An air cylinder pulls a jaw against the foot of a magazine, to hold it while boards are pushed in.

Datum: centre of the cylinder rod's end face; x outward, y along the magazine, z up.

- Cylinder rod at y = 0 and two 12 mm guide rods at y = ±45. All end at x = 0, z = 0, each with an M6 thread.
- When clamped, the magazine's side is at x = -7.5, its base from z 32 to 42.
- A rubber pad 3 mm thick, 110 x 9 mm, goes between jaw and magazine.
- A guide sheet stands at x -5.5 to -3.5. Its notch is 116 mm wide and open upward from z = 29.
- The jaw opens 15 mm outward; a wall stands at x = 29.
- Pull: up to 225 N.
- Wanted: 100 a year.

The rods pull at z = 0 but the magazine is gripped at about z = 37, so the jaw is a plate on the rods with a nose at its top. One block of 6061 is milled nose up, then turned over and faced.

The wall limits the plate. Of 29 mm, the stroke takes 15; a plate 8 mm thick leaves 6 for the screw heads. It is thick enough: the moment is 225 N × 37.5 mm = 8.4 N m, and across the three 6.6 mm holes it gives 8440 / (92 × 8² / 6) = 9 MPa.

The nose stands 4.5 mm forward, which with the pad makes up the 7.5 mm to the magazine. It runs from z 31 to 43, so it covers the pad and clears the notch's floor by 2 mm. The width of 112 mm leaves 2 mm on each side in the notch and spreads the grip.

The model, in build123d:

```python
"""Clamp jaw. x = 0 lies against the end of the cylinder's rod, z = 0 on the rod's axis."""

from build123d import *

X, Y, Z = Vector(1, 0, 0), Vector(0, 1, 0), Vector(0, 0, 1)


def about(middle, *offsets):
    return sorted(middle + side * offset for offset in offsets for side in (-1, 1))


CLEAR = {2.5: 2.9, 3: 3.4, 4: 4.5, 5: 5.5, 6: 6.6, 8: 9, 10: 11}
WIDTH = 535
MID = WIDTH / 2
MAGAZINE = (460, 400, 563)
GUIDE_X = MID - MAGAZINE[0] / 2 - 1  # the clamp presses the magazine to this face
JAW_WIDTH = 112
CLAMP_Z = -32
JAW_X = 504
JAW_T = 8
PAD_T = 3
JAW_ROD_OFF = 45
CUT = Mode.SUBTRACT
UP = (Align.CENTER, Align.CENTER, Align.MIN)


def at(point, way=Z, across=None):
    """A place whose z points along way, and whose x points along across."""
    return Location(Plane(point, x_dir=across or (Y if abs(way.X) > 0.9 else X), z_dir=way))


def side_plane(x):
    """Sketches in (y, z), and extrudes toward +x."""
    return Plane.YZ.offset(x)


def window(us, vs, r, mode=CUT):
    with Locations((sum(us) / 2, sum(vs) / 2)):
        RectangleRounded(abs(us[1] - us[0]), abs(vs[1] - vs[0]), r, mode=mode)


def boss(points, way, d, length, mode=Mode.ADD):
    with Locations(*(at(point, way) for point in points)):
        Cylinder(d / 2, length, align=UP, mode=mode)


def drill(points, way, d, depth):
    boss(points, way, d, depth, CUT)


nose = GUIDE_X + MAGAZINE[0] + PAD_T - JAW_X
with BuildPart() as part:
    for low, depth in ((-12, JAW_T), (-1 - CLAMP_Z, nose)):
        with BuildSketch(side_plane(0)):
            window(about(0, JAW_WIDTH / 2), (low, 11 - CLAMP_Z), 1, Mode.ADD)
        extrude(amount=depth)
    drill([(0, y, 0) for y in (-JAW_ROD_OFF, 0, JAW_ROD_OFF)], X, CLEAR[6], JAW_T)

result = part.part
```
